This box houses a robot's mains switchgear: nine units, 4 kg in all, the tallest 127 mm, each held on two M4 studs. It must keep out spray water and concrete dust under constant vibration. The datum is the centre of its underside, with x forward and y left.

It stands on four M6 rubber mounts at (-79, -195), (95, -195), (-100, 35) and (95, 110) mm. The hood's frame is 177 mm above the datum, and its hatch, 250 × 564 mm clear, must let the box's lid out. The lid is screwed to two bars, 210 × 14 × 10 mm, which are welded on outside the left and right walls; their tops stand 4 mm over the rim, so the lid squeezes its 6 mm foam seal to 4 mm. The operator reaches a stop button at x = -58 and a main switch at x = 18 from the left, both 96 mm up. On the right, a mains connector needs an 86 × 35 mm cut-out at x = 22, 108 mm up, beside an aerial socket and an earth stud. Motor and control cables leave at the front. One goes into each of 60 machines a year.

A sealed box with many openings suits one laser-cut blank: all holes are placed in the flat, and the four walls are folded up from the floor. The corners are then welded tight.

I use 2 mm DC01. It folds cleanly at a 2 mm radius and is soft enough for the eighteen clinch studs to be pressed into the floor, so no screw passes through it for the switchgear.

The box is 236 mm wide, which leaves room for a lid with overlapping flanges to pass the 250 mm hatch. It is 430 mm long, and 150 mm high: 21 mm over the tallest unit for wiring, and 27 mm under the hood's frame for the lid.

Everything that ties the box to the hood is in the right wall, so it can be unplugged from one side. The front wall has one 32.5 mm and three 20.5 mm gland holes for the cables, and an earth screw.

The model, in CadQuery:

```python
"""Switch box."""

import cadquery as cq

WELD_GAP = 0.4
CLEAR = {3: 3.4, 4: 4.5, 5: 5.5, 6: 6.6, 8: 9, 10: 11, 12: 13.5, 16: 17.5}  # ISO 273
SHELF_Z = 634
BUFFER_H = 20
SWITCH_BOX = (236, 430, 150)
BOX_T = 2
BEND_R = 2
SWITCH_BOX_FEET = [(-79, -195), (95, -195), (-100, 35), (95, 110)]
MIN = (True, True, False)

SWITCHGEAR = {"Contactor": ((-5, -70), (55, 180, 120), "contactor 18.5 kW AC-3 40 A, 24 V coil, mirror contact, with overload relay 30-40 A set to 36 A, self-resetting", 1300),
              "Valve contactor": ((55, -5), (45, 58, 73), "DC contactor 24 V 25 A, 24 V coil, mirror contact", 250),
              "Mains terminals": ((58, -92), (54, 56, 60), "feed-through terminals 16 mm2, three poles and earth", 200),
              "Fuse holder": ((-73, 103), (80, 107, 77), "fuse holder 14 x 51, three poles, 50 A aM, 690 V", 450),
              "Power supply": ((-80, -42), (65, 124, 127), "power supply 380 V to 24 V 20 A, with input fuses", 900),
              "Phase monitor": ((-100, -160), (23, 70, 100), "phase sequence and failure relay 3 x 380 V", 130),
              "Thermistor relay": ((-58, -160), (23, 70, 100), "thermistor motor protection relay 24 V", 130),
              "Safety relay": ((-8, 100), (23, 100, 115), "two-channel safety relay 24 V, 6 A contacts, with feedback loop", 200),
              "Radio receiver": ((55, 95), (66, 80, 100), "radio receiver 433 MHz, 100 m, with CAN, two stop relays and a start relay, 24 V", 450)}
SWITCHES_Z = 750 - SHELF_Z - BUFFER_H
BOX_GLANDS = [(-172, 42, 32), (-120, 110, 20), (-20, 60, 20), (15, 60, 20)]  # in the front wall: y, z, thread
SWITCH_X, STOP_X, SWITCH_SCREWS = 18, -58, [(-36.5, 0), (36.5, 0)]
BOX_EARTH = (175, 45)
INLET_AT, AERIAL_SOCKET_AT, HOOD_STUD_AT = (22, 108), (-60, 118), (-92, 118)
CONNECTOR_CUT_OUT = (86, 35)
INLET_SCREWS = [(x, y) for x in (-51.5, 51.5) for y in (-16, 16)]


def gear_screws(name):
    (x, y), size = SWITCHGEAR[name][:2]
    return [(x, y + side * (size[1] / 2 + 7)) for side in (-1, 1)]


def channel(width, length, height):
    """A sheet bent up along two sides, running along y."""
    outer = cq.Workplane("XY").box(width, length, height, centered=MIN).edges("|Y and <Z").fillet(BEND_R + BOX_T)
    inner = (
        cq.Workplane("XY", origin=(0, 0, BOX_T))
        .box(width - 2 * BOX_T, length, height, centered=MIN)
        .edges("|Y and <Z")
        .fillet(BEND_R)
    )
    return outer.cut(inner)


x, y, h = SWITCH_BOX[0] / 2, SWITCH_BOX[1] / 2, SWITCH_BOX[2]
bend = BEND_R + BOX_T
weld = BOX_T + WELD_GAP / 4

# folded sheet, with the walls reaching to the welded corners above the bends
side_walls = (
    cq.Workplane("XY", origin=(0, 0, bend))
    .pushPoints([(BOX_T / 2 - x, 0), (x - BOX_T / 2, 0)])
    .rect(BOX_T, 2 * (y - weld))
    .extrude(h - bend)
)
end_walls = (
    cq.Workplane("XY", origin=(0, 0, bend))
    .pushPoints([(0, BOX_T / 2 - y), (0, y - BOX_T / 2)])
    .rect(2 * (x - weld), BOX_T)
    .extrude(h - bend)
)
body = (
    channel(2 * x, 2 * (y - bend), h)
    .union(channel(2 * y, 2 * (x - bend), h).rotate((0, 0, 0), (0, 0, 1), 90))
    .union(side_walls)
    .union(end_walls)
)

# floor
body = (
    body.copyWorkplane(cq.Workplane("XY"))
    .pushPoints(SWITCH_BOX_FEET)
    .circle(CLEAR[6] / 2)
    .cutBlind(BOX_T)
    .pushPoints([p for name in SWITCHGEAR for p in gear_screws(name)])
    .circle(4 / 2)  # for clinch studs
    .cutBlind(BOX_T)
)

# wall with the switches
body = (
    body.copyWorkplane(cq.Workplane("XZ", origin=(0, y, 0)))
    .pushPoints([(STOP_X, SWITCHES_Z)])
    .circle(22.3 / 2)
    .cutBlind(BOX_T)
    .pushPoints([(SWITCH_X, SWITCHES_Z)])
    .rect(59, 59)
    .cutBlind(BOX_T)
    .pushPoints([(SWITCH_X + px, SWITCHES_Z + pz) for px, pz in SWITCH_SCREWS])
    .circle(CLEAR[4] / 2)
    .cutBlind(BOX_T)
)

# front wall
body = body.copyWorkplane(cq.Workplane("YZ", origin=(x, 0, 0)))
for across, up, thread in BOX_GLANDS:
    body = body.pushPoints([(across, up)]).circle((thread + 0.5) / 2).cutBlind(-BOX_T)
body = body.pushPoints([BOX_EARTH]).circle(CLEAR[6] / 2).cutBlind(-BOX_T)

# wall with the inlet
inlet = (
    cq.Workplane("XZ", origin=(0, -y, 0))
    .center(*INLET_AT)
    .rect(*CONNECTOR_CUT_OUT)
    .extrude(-BOX_T)
    .edges("|Y")
    .fillet(2)
)
body = body.cut(inlet).copyWorkplane(cq.Workplane("XZ", origin=(0, -y, 0)))
for points, d in (
    ([(INLET_AT[0] + px, INLET_AT[1] + pz) for px, pz in INLET_SCREWS], CLEAR[4]),
    ([AERIAL_SOCKET_AT], 12.5),
    ([HOOD_STUD_AT], CLEAR[6]),
):
    body = body.pushPoints(points).circle(d / 2).cutBlind(-BOX_T)

result = body
```
